We need the last spur wheel before the gearbox that bends a robot's wrist. It takes 78 N m at peak, in both directions, in grease.

Zero is the shoulder on its shaft:
- The shaft is plain and 17 mm across from 0 to 4 mm. A 14.7 mm neck follows, in which the hob runs out, then a 32-tooth involute spline of module 0.5, 17 mm across its tips, from 10.5 to 18 mm.
- At 18 mm a ball bearing's inner ring follows. The wheel must not touch its outer ring, which begins at 22.9 mm diameter.
- The driving gear has 36 teeth, module 2, 20°, at 100 mm centres, with its teeth at 0 to 12 mm.
- Another wheel turns 3 mm behind the shoulder. A cover lies 17 mm in front of it, open only by a 28 mm bore round the shaft. The housing is 69.5 mm from the axis.

The wheel has to run true although the spline has play. No tooth grinding. 400 a year.

Module 2 at 100 mm centres makes 100 teeth, so the wheel has 64. The tip is 132 mm across, 3.5 mm clear of the housing. The teeth are as wide as their mate's, 12 mm, and carry 78 / 0.064 = 1,219 N at peak.

Centring and driving are kept apart. The first 11 mm of the bore is a plain 17 mm pilot, ground after hardening, and it makes the wheel run true. The last 7 mm is a broached spline, which only has to turn the shaft. The shaft fills the pilot only up to its neck at 4 mm, and the tips of the shaft's spline reach 0.5 mm into the pilot's far end. The side force acts at 6 mm, between these two seats.

A small hub carries the spline out to 18 mm, where the bearing's inner ring holds the wheel against the shoulder. The hub is 23.5 mm across, with a 0.5 mm chamfer. Its end face is thus 22.5 mm, inside the outer ring's 22.9, and it enters the cover's bore freely.

The material is 16MnCr5, turned, hobbed and case-hardened, with the teeth left as hobbed.

CAD program (build123d, mm):

```python
"""B axis wheel."""

import math
from collections import namedtuple
from build123d import *

Motor = namedtuple("Motor", "square corner pilot circle screw flange stator brake encoder shaft_d shaft key end_screw")
Bearing = namedtuple("Bearing", "bore outside width")
PITCH = {3: 0.5, 4: 0.7, 5: 0.8, 6: 1, 8: 1.25, 10: 1.5, 12: 1.75, 16: 2, 20: 2.5}


def polar(r, angle, centre=(0, 0)):
    return centre[0] + r * math.cos(math.radians(angle)), centre[1] + r * math.sin(math.radians(angle))


def tight(outside):
    """The seat of a bearing's outer ring, a light press. Shafts are drawn at the nominal size, on which the ring's own minus tolerance presses"""
    return outside - 0.02


PILOT_PLAY = 0.06
MAIN_MOTOR = Motor(180, 230, 114.3, 200, 12, 18, 145, 45, 45, 35, 79, (10, 8, 50), 12)
WRIST_MOTOR = Motor(130, 165, 110, 145, 8, 12, 118, 32, 30, 22, 58, (6, 6, 32), 8)
MOTOR_SHOULDER = 8
HK2016 = Bearing(20, 26, 16)
SPLINE_MODULE = 0.5
SPLINE_DEPTH = 0.9
SPLINE_PILOT = 11
S_MODULE = 2.5
S_WHEEL_TEETH = 96
S_PINION_TEETH = 24
CASING_REAR = 262
MODULE, FACE, MOTOR_OFFSET = 2, 12, 100
MOTOR_TEETH = {"R": 39, "B": 44, "T": 49}  # stepped, so that each pinion passes the wheels behind its own
SHAFT_TEETH = {axis: 2 * MOTOR_OFFSET // MODULE - teeth for axis, teeth in MOTOR_TEETH.items()}
GEAR_PLANES, WHEEL_LENGTH, B_WHEEL_LENGTH = {"T": 287, "B": 306, "R": 330}, 18, 16
IDLER_TEETH = 36
B_WHEEL_TEETH = 64
AXES = {"X": Vector(1, 0, 0), "Y": Vector(0, 1, 0), "Z": Vector(0, 0, 1)}
CUT = Mode.SUBTRACT


def sense(way):
    return -1 if way[0] == "-" else 1


def plane(axis, level):
    """The sketch plane square to an axis: (y, z) across X, (x, z) across Y, (x, y) across Z."""
    return {"X": Plane.YZ.offset(level), "Y": Plane.XZ.offset(-level), "Z": Plane.XY.offset(level)}[axis[-1]]


def point(axis, level, spot):
    return plane(axis, level).from_local_coords(spot)


def outline(points):
    """A face through (u, v) or (u, v, corner radius)."""
    ends, edges = [], []
    if sum(a[0] * b[1] - a[1] * b[0] for a, b in zip(points, points[1:] + points[:1])) < 0:
        points = points[::-1]
    for before, here, after in zip(points[-1:] + points[:-1], points, points[1:] + points[:1]):
        at, r = Vector(*here[:2]), here[2] if len(here) > 2 else 0
        a, b = (Vector(*before[:2]) - at).normalized(), (Vector(*after[:2]) - at).normalized()
        half = math.radians(a.get_angle(b)) / 2
        ends.append((at + a * (r / math.tan(half)), at + (a + b).normalized() * (r / math.sin(half) - r), at + b * (r / math.tan(half))) if r else (at,))
    for here, after in zip(ends, ends[1:] + ends[:1]):
        edges += [Edge.make_three_point_arc(*here)] if len(here) > 1 else []
        edges.append(Edge.make_line(here[-1], after[0]))
    face = Face(Wire(edges))
    return face if face.normal_at().Z > 0 else -face


def oblong(u0, u1, v0, v1, r=0):
    return outline([(u0, v0, r), (u1, v0, r), (u1, v1, r), (u0, v1, r)])


def prism(sketch, axis, start, end, mode=Mode.ADD, draft=0):
    """Extrudes a sketch from one level to another; with draft it narrows on the way."""
    way = AXES[axis[-1]] * math.copysign(1, end - start)
    faces = [plane(axis, start) * face for face in sketch.faces()]
    return extrude([f if f.normal_at().dot(way) > 0 else -f for f in faces], amount=abs(end - start), taper=draft, mode=mode)


def broken(profile):
    """A turned profile with its chamfers cut, as (diameter, z)."""
    out = []
    for before, here, after in zip(profile[-1:] + profile[:-1], profile, profile[1:] + profile[:1]):
        for other in (before, after) if len(here) > 2 else ():
            share = here[2] / math.hypot((other[0] - here[0]) / 2, other[1] - here[1])
            out.append((here[0] + (other[0] - here[0]) * share, here[1] + (other[1] - here[1]) * share))
        out += [here] if len(here) == 2 else []
    return out


def revolved(profile, axis="Z", spot=(0, 0), mode=Mode.ADD, arc=(0, 360)):
    """Revolves (diameter, level, corner radius) about an axis through spot."""
    origin, along, across = point(axis, 0, spot), AXES[axis], plane(axis, 0).x_dir
    section = Plane(origin, x_dir=across, z_dir=across.cross(along)) * outline([(p[0] / 2, *p[1:]) for p in profile])
    return revolve(section.rotate(Axis(origin, along), arc[0]), Axis(origin, along), arc[1] - arc[0], mode=mode)


def turned(profile):
    return revolved(broken(profile))


def drill(*patterns, spin=0):
    holes = []
    for h in patterns:
        mouth = [(h.sink[0], 0), h.sink, (h.d, h.sink[1])] if h.sink else [(h.d, 0)]
        runout = [(h.d - PITCH[h.d], h.depth + extra) for extra in (0, 2 * PITCH[h.d])] if h.kind == "blind" else [(h.d - PILOT_PLAY, h.depth + extra) for extra in (0, 1)] if h.kind == "reamed" else []
        wall = [*mouth, (h.d, h.depth), *runout]
        hole = revolved([(d, h.level - sense(h.way) * depth) for d, depth in [(0, 0), *wall, (0, wall[-1][1])]], h.way[-1], mode=Mode.PRIVATE)
        holes += [Rot(0, 0, spin) * Pos(point(h.way, 0, spot)) * hole for spot in h.spots]
    if holes:
        add(holes, mode=CUT, clean=False)


BACKLASH = 0.12


def half_tooth(module, teeth, r, backlash=BACKLASH):
    """Half the angle, in degrees, that a 20 degree involute tooth takes up at radius r."""
    base = module * teeth / 2 * math.cos(math.radians(20))
    involute = lambda a: math.tan(a) - a
    return math.degrees((math.pi * module / 2 - backlash) / (module * teeth) + involute(math.radians(20)) - involute(math.acos(min(base / r, 1))))


def cut_teeth(module, teeth, start, end, backlash=BACKLASH):
    """Cuts spur teeth into a blank along z; one tooth points to +x."""
    pitch = module * teeth / 2
    root, tip = pitch - 1.25 * module, pitch + 1.2 * module
    foot = max(root, pitch * math.cos(math.radians(20)))
    gaps = []
    for k in range(teeth):
        middle = 360 * (k + 0.5) / teeth
        left, right = ([polar(r, middle + hand * (180 / teeth - half_tooth(module, teeth, r, backlash))) for r in (root, foot, pitch, tip)] for hand in (1, -1))
        edges = [Edge.make_three_point_arc(*flank[1:]) for flank in (left, right)] + [Edge.make_line(left[i], right[i]) for i in (0, 3)]
        edges += [Edge.make_line(*flank[:2]) for flank in (left, right) if foot > root]
        gaps.append(Face(Wire(edges)))
    prism(Compound(gaps), "Z", start, end, CUT)


def spline_teeth(shaft_d):
    return round(shaft_d / SPLINE_MODULE) - 2


def spline_bore(shaft_d):
    return shaft_d - 2 * SPLINE_DEPTH


def spline_corners(shaft_d):
    """The broach's section; one of the shaft's teeth points to +x."""
    teeth = spline_teeth(shaft_d)
    radii = (spline_bore(shaft_d) / 2, SPLINE_MODULE * teeth / 2, shaft_d / 2)
    return [polar(r, 360 * k / teeth - hand * half_tooth(SPLINE_MODULE, teeth, r, 0)) for k in range(teeth) for hand in (1, -1) for r in radii[::hand]]


def broach_spline(shaft_d, start, end):
    prism(outline(spline_corners(shaft_d)), "Z", start, end, CUT)


def keyway_reach(shaft_d, key):
    return shaft_d / 2 + {6: 2.8, 10: 3.3}[key[0]]  # DIN 6885


def cut_keyway(shaft_d, start, end, key):
    prism(oblong(0, keyway_reach(shaft_d, key), -key[0] / 2, key[0] / 2), "Z", start, end, CUT)


Gear = namedtuple("Gear", "module teeth start end profile bore key spline", defaults=(None,))


def gear(teeth, start, end, hub_d, hub_start, hub_end, bore_d, key=None, module=MODULE, recess=None):
    tip = module * (teeth + 2)
    near = [(hub_d, hub_start, 0.5), (hub_d, start)] if hub_start < start else []
    far = [(hub_d, end), (hub_d, hub_end, 0.5)] if hub_end > end else []
    inside = [(recess[0], hub_end, 0.5), recess, (bore_d, recess[1])] if recess else [(bore_d, hub_end, 0.5)]
    return Gear(module, teeth, start, end, [(bore_d, hub_start, 0.5), *near, (tip, start, 0.5), (tip, end, 0.5), *far, *inside], bore_d, key)


def splined_wheel(teeth, hub_d, hub_start, hub_end, shaft_d, side):
    """side: the end of the hub at which the shaft's tip, and so the spline, lies."""
    g, minor = gear(teeth, 0, FACE, hub_d, hub_start, hub_end, shaft_d), spline_bore(shaft_d)
    step, tip = (hub_start + SPLINE_PILOT, hub_end) if side > 0 else (hub_end - SPLINE_PILOT, hub_start)
    first, last = (shaft_d, minor)[::side]
    return g._replace(profile=[(first, hub_start, 0.5), *g.profile[1:-1], (last, hub_end, 0.5), (last, step), (first, step)], spline=sorted((step, tip)))


def motor_pinion(axis):
    start, seat = GEAR_PLANES[axis] - CASING_REAR - 1, WRIST_MOTOR.shaft + 1
    end = start + FACE + 2
    return gear(MOTOR_TEETH[axis], start, end, 40, MOTOR_SHOULDER, max(seat, end), WRIST_MOTOR.shaft_d, WRIST_MOTOR.key, recess=(30, seat) if end > seat else None)


IDLER_HUB = (HK2016.width - FACE) / 2
GEARS = {"S wheel": gear(S_WHEEL_TEETH, 0, 20, 0, 0, 20, 110, None, S_MODULE),
         "S pinion": gear(S_PINION_TEETH, 56, MAIN_MOTOR.shaft + 1, 52, MOTOR_SHOULDER, MAIN_MOTOR.shaft + 1, MAIN_MOTOR.shaft_d, MAIN_MOTOR.key, S_MODULE),
         **{f"{axis} motor pinion": motor_pinion(axis) for axis in "RBT"},
         "R shaft wheel": splined_wheel(SHAFT_TEETH["R"], 58, 0, WHEEL_LENGTH, 45, -1),
         "B shaft wheel": splined_wheel(SHAFT_TEETH["B"], 46, 0, B_WHEEL_LENGTH, 30, -1),
         "T shaft wheel": splined_wheel(SHAFT_TEETH["T"], 22, FACE - WHEEL_LENGTH, FACE, 15, -1),
         "B idler": gear(IDLER_TEETH, 0, FACE, 36, -IDLER_HUB, FACE + IDLER_HUB, tight(HK2016.outside)),
         "B axis wheel": splined_wheel(B_WHEEL_TEETH, 23.5, 0, WHEEL_LENGTH, 17, 1)}


def spur_gear(name, *holes):
    g = GEARS[name]
    with BuildPart() as part:
        turned(g.profile)
        cut_teeth(g.module, g.teeth, g.start, g.end)
        if g.key:
            cut_keyway(g.bore, -10, 90, g.key)
        if g.spline:
            broach_spline(g.bore, *g.spline)
        drill(*holes)
    return part.part


result = spur_gear('B axis wheel')
```
